Two parallel thigh tubes carry a patient's leg in a sling between them. A cross member has to tie them together underneath.

Measure across from the machine's middle and down from the tubes' axes.
- The tubes are 20 mm steel, with axes at 172 to either side. The joint is permanent.
- The sling sags to 66 below the axes, and a 1.5 mm support plate lies under it, on this member.
- At its lowest, the tubes' axes are 103 over the bed. The member must then pass two rails with inner faces 119 from the middle and tops 51 over the bed, their edges rounded to 16. Soft lips along each rail's slot stand up to 64 over the bed, their nearest top edge 142 from the middle.
- The hip is held on one side only, so the member's ends see about 30 N·m of bending.
- It is in reach of the patient and is wiped with disinfectant.
- Yearly need: 600.

The member must go under the sling yet over the rails, so its shape is a wide, shallow U. A bent round tube does this in one piece, with no edges near the patient. S355 welds to the steel tubes and is chrome-plated with them.

I use 18 x 1.5 tube. Its modulus is 296 mm³, so 30 N·m gives about 100 MPa against a yield of 355, before the weld's notch.

The middle lies 78 below the axes. Its top is then at 69, which leaves room for the plate under the sling at 66. The legs fall at 33 degrees. With the tubes at their lowest they pass the rails' rounded edges by about 12 mm and the lips on the rails by only about 7 mm, unloaded. Steeper legs would come down closer to the rails. Two bends of radius 40 leave some 80 mm of straight tube for the plate. Both ends are notched to the 20 mm tubes for a full weld.

CAD program (CadQuery, mm):

```python
"""Thigh bow."""

import math
import cadquery as cq

SIDES = (-1, 1)  # near and far


def tan(angle):
    return math.tan(math.radians(angle))


THIGH_Y = 172
THIGH_D = 20
THIGH_BOW = dict(at=194, y=THIGH_Y, tube=THIGH_D, d=18, wall=1.5, depth=78, slope=33, radius=40)  # its legs fall inward over the rails' inner edges


def bow_middle(bow):
    """The middle line of a bow, across and down, from one side tube's axis to the other's."""
    y, depth = bow["y"], bow["depth"]
    low = y - depth / tan(bow["slope"])
    trim = bow["radius"] * tan(bow["slope"] / 2)  # from a corner to the ends of its bend
    out = low + trim * math.cos(math.radians(bow["slope"]))
    up = -depth + trim * math.sin(math.radians(bow["slope"]))
    return (
        cq.Workplane("YZ")
        .moveTo(-y, 0)
        .lineTo(-out, up)
        .tangentArcPoint((-low + trim, -depth), relative=False)
        .lineTo(low - trim, -depth)
        .tangentArcPoint((out, up), relative=False)
        .lineTo(y, 0)
        .wire()
    )


bow = THIGH_BOW
slope = math.radians(bow["slope"])

body = (
    cq.Workplane(cq.Plane((0, -bow["y"], 0), (1, 0, 0), (0, math.cos(slope), -math.sin(slope))))
    .circle(bow["d"] / 2)
    .circle(bow["d"] / 2 - bow["wall"])
    .sweep(bow_middle(bow))
)
side_tubes = (
    cq.Workplane("YZ")
    .pushPoints([(s * bow["y"], 0) for s in SIDES])
    .circle(bow["tube"] / 2)
    .extrude(20, both=True)
)

result = body.cut(side_tubes)
```
